Beside each leg of a building-kit robot, pupils want to hang a further beam that swings sideways. The piece plugs into a 4.8 mm hole through the leg's 7.9 mm plate, counterbored 5.7 mm across and 0.6 mm deep on both faces. Taking the plate's outer face as datum, the swinging beam's hole lies 8 mm out, its axis parallel to the plate; the beam is 7.9 mm square, turns on a 4.65 mm cross axle and must be able to lie along the leg either way. The robot's arm may also be swung against the piece, with about 2 N. It is pushed in and pulled out by hand many times, and 40,000 a year are needed.

One end must spring into a hole again and again, so the piece is moulded in acetal. The plug is a tube slotted 2 mm wide. Its halves are 4.86 mm across where they bear in the 4.8 mm hole, and lips at the tip spring into the far counterbore.

The other end is a fork. Its gap is 8.1 mm at the yoke and slightly wider at the eyes, so a 7.9 mm beam turns freely. The yoke ends 2.8 mm from the plate, 5.2 mm from the axle's centre; the beam needs 3.95, so it can lie along the leg either way. The eyes have 4.8 mm holes, and the fork is 15.9 mm wide, two layers of the grid.

The mould opens along the eyes' axis, which also frees the plug's slot. Only the plug's bore and the fork's gap need slides.

The part in FreeCAD (millimetres):

```python
"""Fork pin."""

import math
import FreeCAD as App
import Part
from FreeCAD import Vector

PITCH = 8
HOLE = 4.8
RECESS_D, RECESS = 5.7, 0.6  # counterbore on a beam's main faces
SEAT = 0.55
PIN_D, PIN_BODY, PIN_BORE = 4.86, 4.76, 3.1
PIN_LIP, PIN_COLLAR = 5.4, 5.5
PIVOT_D = 4.89  # as on all such kits, the steel for holes and pins is tuned to 0.02
FINE_DRAFT = 0.6
O = Vector(0, 0, 0)
X = Vector(1, 0, 0)
Y = Vector(0, 1, 0)
Z = Vector(0, 0, 1)


def polygon(profile):
    """A face on the xz plane from (x, z) corners."""
    points = [Vector(x, 0, z) for x, z in profile]
    return Part.Face(Part.makePolygon(points + points[:1]))


def turned(profile):
    """A solid of revolution about z from (radius, z) corners."""
    return polygon(profile).revolve(O, Z, 360)


def slot_face(length, width):
    """A slot with round ends on the xy plane, along x and centred on the origin."""
    r = width / 2
    c = length / 2 - r
    return Part.Face(Part.Wire([
        Part.LineSegment(Vector(-c, -r, 0), Vector(c, -r, 0)).toShape(),
        Part.Arc(Vector(c, -r, 0), Vector(c + r, 0, 0), Vector(c, r, 0)).toShape(),
        Part.LineSegment(Vector(c, r, 0), Vector(-c, r, 0)).toShape(),
        Part.Arc(Vector(-c, r, 0), Vector(-c - r, 0, 0), Vector(-c, -r, 0)).toShape(),
    ]))


def bar(start, way, d, length):
    """A plain cylinder from start along way."""
    return Part.makeCylinder(d / 2, length, start, way)


def main_hole(length):
    """A pin hole along the mould's pull, centred on the origin, with draft."""
    r, big, h = HOLE / 2, RECESS_D / 2, length / 2
    mouth = r + 0.035
    half = [(mouth, h - RECESS), (big - 0.05, h - RECESS), (big + 0.01, h + 0.1), (0, h + 0.1)]
    return turned([*[(x, -z) for x, z in half[::-1]], (r, 0), *half])


PIN_SLOT, PIN_SLOT_LENGTH, PIN_ROOT = 2, 6.9, 1.8  # the slots, and how far from their roots the halves begin to bear


def make_pin():
    """A slotted pin along x, still without its bore. Its collar is at the origin, its short end at -x."""
    low, r, body = -(PITCH - 0.05), PIN_D / 2, PIN_BODY / 2
    slot = PIN_SLOT_LENGTH
    end = [(0, 0), (0, body - 0.03), (0.3, PIN_LIP / 2 + 0.05), (SEAT, r), (slot - PIN_ROOT, r), (slot - PIN_ROOT + 0.3, body)]  # the lip is ramped both ways, so that a pull frees the pin
    profile = [(low + back, z) for back, z in end] + [(SEAT, body), (SEAT, 0)]
    pin = polygon(profile).revolve(O, X, 360)

    # the lips are crescents: with the slot shut, they pass the hole
    passage = slot_face(PIN_LIP, PIVOT_D + 0.06).extrude(Z * (4 * PITCH))
    passage.Placement = App.Placement(Vector(-2 * PITCH, 0, 0), App.Rotation(Vector(1, 1, 1), 120))
    pin = pin.common(passage)

    pin = pin.fuse(bar(Vector(-SEAT, 0, 0), X, PIN_COLLAR, 2 * SEAT)).removeSplitter()

    gap = slot_face(2 * slot, PIN_SLOT).extrude(Z * (2 * PITCH))
    gap.translate(Vector(low, 0, -PITCH))
    return pin.cut(gap)


FORK_YOKE, FORK_HALF, FORK_GAP = (0.3, 2.8), 7.95, 4.05  # the yoke along x; half the width over the eyes, and between them


def fork_gap():
    root = FORK_GAP + 0.2
    tip = root - (20 - FORK_YOKE[1]) * math.tan(math.radians(FINE_DRAFT))
    gap = polygon([(20, -root), (20, root), (FORK_YOKE[1], tip), (FORK_YOKE[1], -tip)])
    gap.translate(Vector(0, -9, 0))
    return gap.extrude(Y * 18)


def fork_half():
    """The fork's outline drawn out along z, with draft on all its sides."""
    r, start = BUSH_D / 2, FORK_YOKE[0]
    draft = FORK_HALF * math.tan(math.radians(FINE_DRAFT))
    # the wedge narrows along y, then is stood up along z
    arm = Part.makeWedge(start, 0, -r, -(r - draft), start + draft,
                         PITCH, FORK_HALF, r, r - draft, PITCH)
    arm = arm.rotated(O, X, 90)
    centre = Vector(PITCH, 0, 0)
    eye = Part.makeCone(r, r - draft, FORK_HALF, centre, Z, 180).rotated(centre, Z, -90)
    return arm.fuse(eye).removeSplitter()


def make_fork_pin():
    """A pin along -x that ends in a fork with two eyes about z."""
    half = fork_half()
    pin = half.multiFuse([half.mirror(O, Z), make_pin()]).removeSplitter()
    hole = main_hole(2 * FORK_HALF)
    hole.translate(Vector(PITCH, 0, 0))
    for tool in (bar(Vector(SEAT, 0, 0), -X, PIN_BORE, PITCH + 1), fork_gap(), hole):
        pin = pin.cut(tool)
    return pin.removeSplitter()


BUSH_D = 7.4

result = make_fork_pin()
Part.show(result)
```
